- Carries an electronics box that stands outside a flat ring, on an underwater robot.
- Datum: the ring's centre and top face. The ring runs from radius 415 to 490 mm, is 12 mm thick and can be tapped.
- The box begins 510 mm out and is 220 mm wide and 87 mm deep, plus its lid. Its underside has blind M5 holes at 526 and 570 mm out, 105 mm either side of the middle.
- One box stands just outside a pair of leg mounts. These reach 480 mm out and 70 mm either side of the middle, and rise 28 mm from the ring.
- The box weighs about 2.5 kg in air; allow for knocks of ten times that.
- Salt water, 30 m. Make 8 a year.

The leg mounts stand exactly where a plain plate would lie. I cut the plate as a U: two prongs 30 mm wide pass the mounts, 84 mm from the middle, and a 37 mm bar joins them under the box's front. All four plates are the same, though only one needs the opening.

Each prong is held to the ring by one M6 screw, 95 mm from the middle. The box's M5 screws come up from below, outside the ring, where their heads are free.

The box's weight acts about 75 mm beyond the point where the prongs leave the ring. Ten times 25 N makes 19 N m there. Two prongs of 30 x 6 mm give 19,000/360 = 53 MPa. A knock from below bends them at the screw holes instead, at about 80 MPa, still a third of the yield of 6061-T6.

The flat part is laser-cut with R6 corners, tumbled and anodised.

CAD program (CadQuery, mm):

```python
"""Box plate."""

import math
import cadquery as cq

CLEAR = {2.5: 2.9, 3: 3.4, 4: 4.5, 5: 5.5, 6: 6.6, 8: 9}
BOX_R = 510
BOX_L = 220
BOX_DEEP = 87
BOX_FEET = [(x, z) for x in (-105, 105) for z in (16, 60)]
BOX_PLATE_T, BOX_PLATE_SCREW_R, BOX_PLATE_SCREW_AT, PRONG_W = 6, 476, 11.5, 30


def polar(r, angle):
    return r * math.cos(math.radians(angle)), r * math.sin(math.radians(angle))


BOX_PLATE_RING_HOLES = [polar(BOX_PLATE_SCREW_R, side * BOX_PLATE_SCREW_AT) for side in (-1, 1)]
BOX_PLATE_BOX_HOLES = [(BOX_R + z, x) for x, z in BOX_FEET]


def box_plate_outline():
    start, side = BOX_PLATE_RING_HOLES[1][0] - 40, BOX_L / 2 + 4
    end, notch = BOX_R + BOX_DEEP - 10, BOX_R + 40
    inner = side - PRONG_W
    return cq.Workplane("XY").polyline([
        (start, -side),
        (end, -side),
        (end, side),
        (start, side),
        (start, inner),
        (notch, inner),
        (notch, -inner),
        (start, -inner),
    ]).close()


plate = (
    box_plate_outline()
    .extrude(BOX_PLATE_T)
    .edges("|Z")
    .fillet(6)
    .faces(">Z")
    .workplane(origin=(0, 0, 0))
    .pushPoints(BOX_PLATE_RING_HOLES)
    .hole(CLEAR[6])
    .pushPoints(BOX_PLATE_BOX_HOLES)
    .hole(CLEAR[5])
)

result = plate
```
